On top of a robotic mower, one part is the carrying handle and also holds the emergency stop bar. Datum: ground under the rear axle, x forward, y left, mm.

- It stands on a level seat at z 249, screwed from below with 4.2 screws at (46, ±61) and (136, ±60).
- A hand lifts it at (95, 0) with up to 200 N. The floor below the hand is at z 226.
- Stop bar: 48 × 126, centred on (95, 0), travelling 2 down. Two springs, 10 across, stand at (95, ±36) on z 269; its guide posts pass through below them and end at z 266.5, each with a 9 mm washer and a screw whose head reaches down to z 263.3.
- The bar's switch board rests at z 276 on two screws at (95, ±6). Its plug, 12.4 × 5.8, passes down near (95, 58).
- A rear lid, 89 wide at its hinge, turns on a 4 mm pin at x 26, z 276. A front lid begins at x 158.8.
- Sun and rain. 10,000 a year.

Two hollow side beams stand on the seat, and a bridge between them is both handle and trough for the stop bar. One ASA moulding with 2.5 mm walls does it, with two slides for the hinge holes.

The bridge is a channel about 54 mm wide and 10 high, over a span of 100. With 200 N spread over an 80 mm hand and the ends free to turn, the moment is 3.0 N m and the stress about 22 MPa, roughly half of what ASA bears. Its underside is arched, and leaves at least 40 mm above the floor for fingers, save under the two screws that hold the bar: 37 mm there, and 35 with the bar pressed.

The trough clears the bar by at least 0.5 mm all round. A slot at each end drains it, and the left one also lets the plug through. Cups at y ±36 seat the springs, and the bar's posts pass through their floors. The way under the bridge has sides that lean 3.2°, because the mould's halves shut on each other there. The hinge holes are 3.97 mm, so the pin stays put.

CAD program (CadQuery, mm):

```python
"""Console."""

import math
import cadquery as cq

sharp_angle = 50
wall_radius = 1.2
shut_off = 3.2  # an edge along which the halves of a mould shut on each other leans so far
seat_z = 249  # the level part of the seat on which console and rear lid lie
console_screws = [(46, 61), (136, 60)]
stop_lead = (95, 63.5)
plug_slot = (58.4, 14.4, 7.6)
cover_wall = 2.5
canopy_foot = [(421, 0, 196), (419, 30, 196), (413, 53, 197), (365, 70, 205), (300, 77, 223), (160, 80, 249), (17, 80, 250), (-65, 78, 248), (-104, 76, 245), (-114, 57, 244), (-117, 30, 244), (-118, 0, 244)]
canopy_edge = [(409, 0, 219), (407, 25, 219), (402, 44, 219), (362, 57, 230), (300, 63, 247), (160, 65, 273), (17, 66, 278), (-62, 65, 274), (-92, 62, 267), (-100, 47, 266), (-103, 24, 268), (-104, 0, 268)]
canopy_corners = [2, 8, 9]
roof_line = [(-140, 256), (-100, 270), (-50, 282), (17, 286), (95, 286), (160, 281), (245, 268), (320, 248), (365, 233), (440, 207)]
roof_radius = 275
console_x = (17, 158)
window = (34, 146, 51)  # x from, x to, half width
rear_pivot = (26, 276)
hinge_pin_d = 4
tongue_y = 45
bar_x = (71, 119)
bar_y = 63
bridge_z = (270, 280)  # underside and top, in the middle
bar_posts_y, bar_post_z = 36, 266.5
stop_board_z, stop_screw_y = 276, 6


def both_sides(half):
    """A left half line and its mirror image as one closed line; the first and the last point lie in the middle."""
    return half + [(x, -y, z) for x, y, z in half[-2:0:-1]]


def corners_of(half, corners):
    """The corner numbers of a closed line, from those of its left half."""
    count = 2 * len(half) - 2
    return sorted({*corners, *((count - k) % count for k in corners)})


def inward(grid, wall):
    """Moves each point of a net of closed lines inward by wall, mitred. The first and last line stay in their level planes."""
    count = len(grid[0])
    middle = sum((p for line in grid for p in line), cq.Vector()) * (1 / (len(grid) * count))
    up = cq.Vector(0, 0, 1)

    def normals(i, j):
        along = [(grid[i][(j + s) % count] - grid[i][j]) * s for s in (-1, 1)]
        across = [(grid[i + s][j] - grid[i][j]) * s for s in (-1, 1) if 0 <= i + s < len(grid)]
        return [a.cross(b).normalized() for a in along for b in across]

    sense = math.copysign(1, sum(n.dot(middle - p) for i, line in enumerate(grid) for j, p in enumerate(line) for n in normals(i, j)))
    moved = []
    for i, line in enumerate(grid):
        moved.append([])
        for j, p in enumerate(line):
            faces = normals(i, j)
            if i in (0, len(grid) - 1):
                faces = [n - up * n.dot(up) for n in faces]
            shift = cq.Vector()
            for _ in range(14):
                shift += sum((n * (wall * sense - n.dot(shift)) for n in faces), cq.Vector()) * (1 / len(faces))
            moved[-1].append(p + shift)
    return moved


def line_through(points, steps, corners):
    """A closed wire: splines and straights from corner to corner."""
    count, edges = len(points), []
    for a, b in zip(corners, [*corners[1:], corners[0] + count]):
        run = [points[k % count] for k in range(a, b + 1)]
        at = [sum(steps[k % count] for k in range(a, m)) for m in range(a, b + 1)]
        edges.append(cq.Edge.makeLine(*run) if b == a + 1 else cq.Edge.makeSpline(run, parameters=at))
    return cq.Wire.assembleEdges(edges)


def skin(lines, wall, corners):
    """A solid ruled from line to line; with wall, the room inside it."""
    grid = [[cq.Vector(p) for p in line] for line in lines]
    count = len(grid[0])
    steps = [sum((line[(j + 1) % count] - line[j]).Length for line in grid) / len(grid) for j in range(count)]
    if wall:
        grid = inward(grid, wall)
    return cq.Workplane(obj=cq.Solid.makeLoft([line_through(line, steps, corners) for line in grid], True))


def widened(line, by, z):
    """A closed line (anticlockwise) moved outward in plan, at height z."""
    out = []
    for a, p, b in zip([line[-1], *line], line, [*line[1:], line[0]]):
        u, v = (cq.Vector(q[1] - r[1], r[0] - q[0], 0).normalized() for q, r in ((p, a), (b, p)))
        way = (u + v) * (1 / (1 + u.dot(v)))
        out.append((p[0] + way.x * by, p[1] + way.y * by, z))
    return out


def pin(x, y, z0, z1, d, draft=0.6):
    """A round boss or core pin, d across at z0, tapering toward z1."""
    length = abs(z1 - z0)
    top = d / 2 - length * math.tan(math.radians(draft))
    return cq.Workplane(obj=cq.Solid.makeCone(d / 2, top, length, cq.Vector(x, y, z0), cq.Vector(0, 0, z1 - z0)))


def rod(start, way, d, length):
    return cq.Workplane(obj=cq.Solid.makeCylinder(d / 2, length, cq.Vector(*start), cq.Vector(*way)))


def faceted(low, high):
    """The solid between two polygons whose sides are parallel, edge for edge."""
    sides = [[a, b, d, c] for a, b, c, d in zip(low, [*low[1:], low[0]], high, [*high[1:], high[0]])]
    faces = [
        cq.Face.makeFromWires(cq.Wire.makePolygon([cq.Vector(*p) for p in outline], close=True))
        for outline in (low, high, *sides)
    ]
    return cq.Workplane(obj=cq.Solid.makeSolid(cq.Shell.makeShell(faces)))


def pad(x0, x1, y0, y1, z0, z1, radius=0.0, draft=1.0):
    """A rectangular pad or pocket with round corners, of these sizes at z0, tapering toward z1."""
    height = abs(z1 - z0)
    if not radius:
        less = height * math.tan(math.radians(draft))
        low, high = (
            [(x0 + k, y0 + k, z), (x1 - k, y0 + k, z), (x1 - k, y1 - k, z), (x0 + k, y1 - k, z)]
            for k, z in ((0, z0), (less, z1))
        )
        return faceted(low, high)
    outline = cq.Sketch().rect(x1 - x0, y1 - y0).vertices().fillet(radius)
    base = cq.Plane(((x0 + x1) / 2, (y0 + y1) / 2, z0), (1, 0, 0), (0, 0, z1 - z0))
    return cq.Workplane(base).placeSketch(outline).extrude(height, taper=draft)


def creases(body, z0=-1000.0, z1=1000.0, sense=1):
    """The sharp inside edges of a body whose middles lie from z0 to z1; with sense -1, the sharp outside edges."""
    shape = body.val()

    def sharp(edge):
        at = edge.positionAt(0.5)
        if edge.Length() <= 0.01 or not z0 - 0.01 < at.z < z1 + 0.01:
            return False
        faces = edge.ancestors(shape, "Face").Faces()
        if len(faces) != 2:
            return False
        a, b = (face.normalAt(at) for face in faces)
        if a.getAngle(b) <= math.radians(sharp_angle):
            return False
        # beside an inside edge, a step out of one face and into the other stays in the material
        return shape.isInside(at + (a - b) * 0.002) == (sense > 0)

    return body.edges().filter(sharp)


def eased(body, radius, z0=-1000.0, z1=1000.0, sense=1):
    """The solid with these edges rounded."""
    return creases(body, z0, z1, sense).fillet(radius)


def mirrored(spots):
    return [(x, side * y) for x, y in spots for side in (1, -1)]


def above_seat():
    return cq.Workplane("XY", origin=(0, 0, seat_z)).rect(400, 400).extrude(91)


def roof(drop=0.0):
    """All that lies under the crowned roof, lowered by drop."""
    sag = roof_radius - math.sqrt(roof_radius ** 2 - 110 ** 2)
    sections = []
    for x, z in roof_line:
        left, right = cq.Vector(x, 110, z - sag - drop), cq.Vector(x, -110, z - sag - drop)
        corners = [right, cq.Vector(x, -110, 150), cq.Vector(x, 110, 150), left]
        arc = cq.Edge.makeThreePointArc(left, cq.Vector(x, 0, z - drop), right)
        sections.append(cq.Wire.assembleEdges([arc, *(cq.Edge.makeLine(a, b) for a, b in zip(corners, corners[1:]))]))
    return cq.Workplane(obj=cq.Solid.makeLoft(sections))


def canopy_sides(wall):
    """The console and both lids share one bevelled side."""
    foot, edge = both_sides(canopy_foot), both_sides(canopy_edge)
    low, high = (
        [(cq.Vector(*p) + (cq.Vector(*q) - cq.Vector(*p)) * k).toTuple() for p, q in zip(foot, edge)]
        for k in (-0.5, 1.6)
    )
    return skin([widened(low, 1, 170), low, high, widened(high, -1, 310)], wall, corners_of(canopy_foot, canopy_corners))


def canopy(wall):
    return canopy_sides(wall).intersect(roof(wall * 1.03))


def hinge_bore(pivot, d):
    return rod((pivot[0], -100, pivot[1]), (0, 1, 0), d, 200)


def arched(top, x0=-50, x1=250, radius=roof_radius):
    """All that lies under an arch across the mower whose crown is at top."""
    return rod((x0, 0, top - radius), (1, 0, 0), 2 * radius, x1 - x0)


def bridge_pocket(wall):
    """The trough in which the stop bar lies; with wall, the bridge round it."""
    x0, x1 = bar_x
    gap = 0.6 + wall
    trough = pad(x0 - gap, x1 + gap, -bar_y - gap, bar_y + gap, 296, 255, 4 + wall, 0.5)
    return trough.cut(arched(bridge_z[0] + cover_wall - wall), clean=False)


def bridge_span():
    """The bridge between the console's beams, seen from above."""
    gap = 1.1 + cover_wall
    return pad(bar_x[0] - gap, bar_x[1] + gap, -window[2] - 3.5, window[2] + 3.5, 240, 285, 0, 0.7)


def finger_room():
    """The way under the bridge."""
    gap = 1.1 + cover_wall  # its sides lean where the mould shuts
    way = pad(bar_x[0] - gap, bar_x[1] + gap, -window[2] - 3, window[2] + 3, bridge_z[0] + 1, 240, 0, -shut_off)
    return way.intersect(arched(bridge_z[0]))


def console_body(wall):
    """The console's two side beams and cross members; with wall, the room inside them."""
    x0, x1, half = window
    frame = canopy(wall).intersect(pad(console_x[0] + wall, console_x[1] - wall, -120, 120, 240, 300, 0, 0.5))
    return (
        frame
        .cut(pad(x0 - wall, x1 + wall, -half - wall, half + wall, 290, 235, 9 + wall, 3), clean=False)
        .cut(pad(0, x0 + 12, -tongue_y - wall, tongue_y + wall, 290, 265 - wall, 0, 1), clean=False)
        .cut(pad(x1 - 12, 175, -38 - wall, 38 + wall, 290, 270 - wall, 0, 8), clean=False)
    )


middle = sum(bar_x) / 2
core = console_body(cover_wall / 2)

# beams, hollow from below, and the bridge between them
console = console_body(0).intersect(above_seat())
console = console.cut(eased(console_body(cover_wall), wall_radius, seat_z + 1, sense=-1))
console = console.union(bridge_span().intersect(arched(bridge_z[1])).cut(core))
console = console.cut(finger_room())
console = console.union(bridge_pocket(cover_wall).intersect(core))
console = creases(console).filter(lambda edge: abs(edge.positionAt(0.5).y) > window[2] + 1).fillet(wall_radius)
console = console.cut(eased(bridge_pocket(0), wall_radius, 260, bridge_z[1], -1))

# posts of the stop bar
for y in (bar_posts_y, -bar_posts_y):
    console = (
        console
        .union(pin(middle, y, bar_post_z + 4.5, bar_post_z, 15, 2))
        .cut(pin(middle, y, bar_post_z + 8, bar_post_z + 2.5, 11.4, 2))
        .cut(pin(middle, y, bar_post_z + 3, bar_post_z - 1, 6.7))
    )

# screw bosses of the stop board
for y in (stop_screw_y, -stop_screw_y):
    console = (
        console
        .union(pin(middle, y, bridge_z[0], stop_board_z, 5.5))
        .union(pin(middle, y, bridge_z[0], bridge_z[0] - 2, 5.5))
        .cut(pin(middle, y, stop_board_z, stop_board_z - 6.5, 1.8))
    )

# screw bosses on the seat
boss_room, hole_room = canopy(cover_wall / 2), canopy(cover_wall - 0.3)
for x, y in mirrored(console_screws):
    console = (
        console
        .union(pin(x, y, 290, seat_z, 8.8).intersect(boss_room))
        .cut(pin(x, y, seat_z, 290, 3.5).intersect(hole_room))
    )

# plug slots and hinge
x, (y, long, wide) = stop_lead[0], plug_slot
slot = pad(x - long / 2, x + long / 2, y - wide / 2, y + wide / 2, 270, 260, 1.5, 0.6)
console = console.cut(slot).cut(slot.mirror("XZ"))
console = console.cut(hinge_bore(rear_pivot, hinge_pin_d - 0.03))

result = console
```
